A drone's battery door closes an opening in a thin, curved body side. It needs something behind that opening to seal on, hinge on and latch to. Datum in mm: x aft from the nose, y right, z up from the ground.
- Opening: x 285–558, z 196–386, corner radius 20, in a shell 1.2 thick.
- Hinge axis along x at y 128, z 186, outside the shell. The door's forks stand at x 345 and 498, 10 apart inside, on 3 mm pins.
- Foam seal, 5 wide, 3 thick when free, to be squeezed to 2 by the door, whose skin is 1.2 thick and flush with the shell.
- Two quarter-turn latches at x 340 and 503, z 356. When shut, each cam points up, reaches 28 and bears 11 under the skin.
- Keep x 297–546, z 207–370 clear for packs and a tray.
- A bulkhead stands at x 572.
- Worked by hand, in rain and sea air. 60 a year.

The ring must follow a doubly curved shell and carry stalks and latch ramps, which suits powder printing in PA12: one piece, and no tool for 60 a year.

It is 21 mm wide. Eleven lap behind the shell for the bond, which leaves 3 to the bulkhead, and ten stand inside the opening as a lip. The ring is 4 mm thick. The lip's face is set back by 1.9, which with 0.1 of glue behind the shell gives the seal its 2 mm; the lip itself is 2.1 thick. The clear opening is 253 x 170.

Two 9 mm stalks reach out through the shell to the hinge axis and fit between the door's forks, with holes of 3.3 for the pins. Behind the upper lip, each latch meets a ramp that climbs 3.5 mm over 10 on both sides of a flat. Turning the cam therefore pulls the door down onto its foam. The ramps' feet are flat and the lip is curved. If they ended where the climb begins, each would be joined to the lip over only the upper 2.7 of its 7 mm, and the cam would pull mostly on the free part, which would stand off the lip by up to 0.7. The feet therefore run 1.2 mm further out, into the lip: that joins them over all 7 mm, and they still end behind the face that carries the seal.

CAD program (CadQuery, mm):

```python
"""Battery door frame."""

import math
import cadquery as cq

BOND = 0.1
SLIP = 0.2  # added to the stalks' holes, in which the hinge pins turn
POD = [  # x, half width, belly, crown, height of the widest line, fullness
    (0, 0, 243, 243, 243, 2), (4, 13, 228, 261, 243, 2), (20, 33, 205, 290, 244, 2), (50, 56, 180, 324, 247, 2.1),
    (100, 82, 155, 367, 252, 2.2), (160, 103, 135, 405, 258, 2.3), (230, 119, 125, 432, 264, 2.5), (310, 130, 122, 449, 270, 2.7),
    (420, 135, 122, 456, 275, 2.8), (560, 135, 122, 453, 278, 2.8), (750, 135, 122, 445, 280, 2.8), (900, 131, 123, 442, 284, 2.8),
    (1000, 117, 132, 439, 295, 2.8), (1070, 99, 154, 437, 310, 2.8), (1120, 81, 186, 434, 326, 2.8), (1160, 62, 230, 430, 340, 2.7),
    (1190, 43, 274, 423, 352, 2.5), (1215, 14, 325, 402, 362, 2.2)]
POD_WALL = 1.2
POD_DRAFT = 2.6  # each half leans in from the seam
BATTERY_DOOR = (285, 558)
DOOR_Z = (196, 386)
DOOR_R = 20
DOOR_LAP = 11
DOOR_LIP = 10
DOOR_FRAME_T = 4
DOOR_SEAL_T = 1.9
DOOR_HINGE = (128, 186)
HINGE_IN = 60
STALK_D = 9
KNUCKLE = (7, 5)
LATCH_IN = 55
LATCH_Z = 356
KEEPER = 11
CAM = (28, 10, 2.5)
DOWEL_HOLE = 3.1


def tan(degrees):
    return math.tan(math.radians(degrees))


def polar(r, degrees):
    return r * math.cos(math.radians(degrees)), r * math.sin(math.radians(degrees))


POD_ROWS = [(math.sqrt(row[0]), *row[1:]) for row in POD]  # spaced by the root of x, which rounds the nose
POD_RATES = [[(q - p) / (b[0] - a[0]) for p, q in zip(a, b)] for a, b in zip(POD_ROWS, POD_ROWS[1:])]
POD_SLOPES = [POD_RATES[0], *([2 * p * q / (p + q) if p * q > 0 else 0 for p, q in zip(a, b)] for a, b in zip(POD_RATES, POD_RATES[1:])), POD_RATES[-1]]


def pod_surface(x, angle):
    """A point of the right side; the angle runs from -90 at the belly to 90 at the crown."""
    k = min(sum(row[0] <= math.sqrt(x) for row in POD_ROWS), len(POD) - 1) - 1
    step = POD_ROWS[k + 1][0] - POD_ROWS[k][0]
    t = (math.sqrt(x) - POD_ROWS[k][0]) / step
    _, half, belly, crown, widest, full = [
        (1 + 2 * t) * (1 - t) ** 2 * a + t * (1 - t) ** 2 * step * p + t * t * (3 - 2 * t) * b + t * t * (t - 1) * step * q
        for a, b, p, q in zip(POD_ROWS[k], POD_ROWS[k + 1], POD_SLOPES[k], POD_SLOPES[k + 1])]
    c, s = polar(1, angle)
    r = (abs(c) ** full + abs(s) ** full) ** (-1 / full)
    y = half * r * c
    return cq.Vector(x, y, widest + ((crown - widest if s > 0 else widest - belly) - y * tan(POD_DRAFT)) * r * s)


def pod_normal(x, angle):
    return (pod_surface(x, angle + 0.1) - pod_surface(x, angle - 0.1)).cross(pod_surface(x + 0.01, angle) - pod_surface(x, angle)).normalized()


def pod_point(x, angle, depth):
    """The point at x that lies depth under the surface."""
    above, point = x, pod_surface(x, angle)
    for _ in range(4):
        point = pod_surface(above, angle) - pod_normal(above, angle) * depth
        above = max(above + x - point.x, 0.01)
    return cq.Vector(x, point.y, point.z)


def root_of(rising, low, high):
    for _ in range(24):
        middle = (low + high) / 2
        low, high = (middle, high) if rising(middle) < 0 else (low, middle)
    return low


def pod_side(x, z):
    """The point on the right side at x and z, and the way outward."""
    angle = root_of(lambda a: pod_surface(x, a).z - z, -90, 90)
    return pod_surface(x, angle), pod_normal(x, angle)


def pod_section(x, depth):
    """The right half of a section, run on past the seam."""
    points = [pod_point(x, 12.5 * k, depth) for k in range(-8, 9)]
    return cq.Wire.assembleEdges([
        cq.Edge.makeSpline(points, parameters=[float(k) for k in range(17)]),
        cq.Edge.makeLine(points[-1], points[0])])


def pod_stations(depth):
    length = POD[-1][0] - 5 - 2 * abs(depth)
    return [max(depth, 0) + 0.3 + length * (1 - math.cos(math.pi * k / 40)) / 2 for k in range(41)]


def pod_half(depth):
    """All of the right half that lies deeper than depth."""
    return cq.Workplane(obj=cq.Solid.makeLoft([pod_section(x, depth) for x in pod_stations(depth)]))


def door_prism(door, grow=0):
    """The outline of a door opening, grown all round, run through the right half."""
    return (
        cq.Workplane("XZ", origin=(sum(door) / 2, 150, sum(DOOR_Z) / 2))
        .rect(door[1] - door[0] + 2 * grow, DOOR_Z[1] - DOOR_Z[0] + 2 * grow)
        .extrude(90)
        .edges("|Y")
        .fillet(DOOR_R + grow)
    )


def door_hinges(door):
    return [door[0] + HINGE_IN, door[1] - HINGE_IN]


def stalks(door, d, start, end):
    """Cylinders along y, measured from the hinge line."""
    return (
        cq.Workplane("XZ", origin=(0, DOOR_HINGE[0] + start, 0))
        .pushPoints([(x, DOOR_HINGE[1]) for x in door_hinges(door)])
        .circle(d / 2)
        .extrude(start - end)
    )


def door_latches(door):
    """Places on the skin; x points to the keeper."""
    places = [pod_side(x, LATCH_Z) for x in (door[0] + LATCH_IN, door[1] - LATCH_IN)]
    return [cq.Plane(point, out.cross(cq.Vector(-1, 0, 0)), out) for point, out in places]


opening = BATTERY_DOOR

under = POD_WALL + BOND
ring = (
    door_prism(opening, DOOR_LAP)
    .cut(door_prism(opening, -DOOR_LIP))
    .union(stalks(opening, STALK_D + 9, -30, 10))
)
frame = (
    pod_half(under)
    .intersect(ring)
    .cut(door_prism(opening).cut(pod_half(under + DOOR_SEAL_T)))
    .union(stalks(opening, STALK_D, -24, KNUCKLE[0] / 2 + 0.5))
    .cut(pod_half(under + DOOR_FRAME_T))
)
for x in door_hinges(opening):
    frame = frame.cut(
        cq.Workplane("YZ", origin=(x, *DOOR_HINGE))
        .circle((DOWEL_HOLE + SLIP) / 2)
        .extrude(STALK_D, both=True)
    )
for latch in door_latches(opening):
    # its flat foot runs on by 1.2, into the curved lip
    ramp = (
        cq.Workplane(cq.Plane(latch.toWorldCoords((CAM[0] - 5, 0, 0)), latch.yDir, latch.xDir))
        .polyline([(-4, -KEEPER), (4, -KEEPER), (14, 3.5 - KEEPER), (14, 4.7 - KEEPER), (-14, 4.7 - KEEPER), (-14, 3.5 - KEEPER)])
        .close()
        .extrude(7)
    )
    frame = frame.union(ramp)

result = frame
```
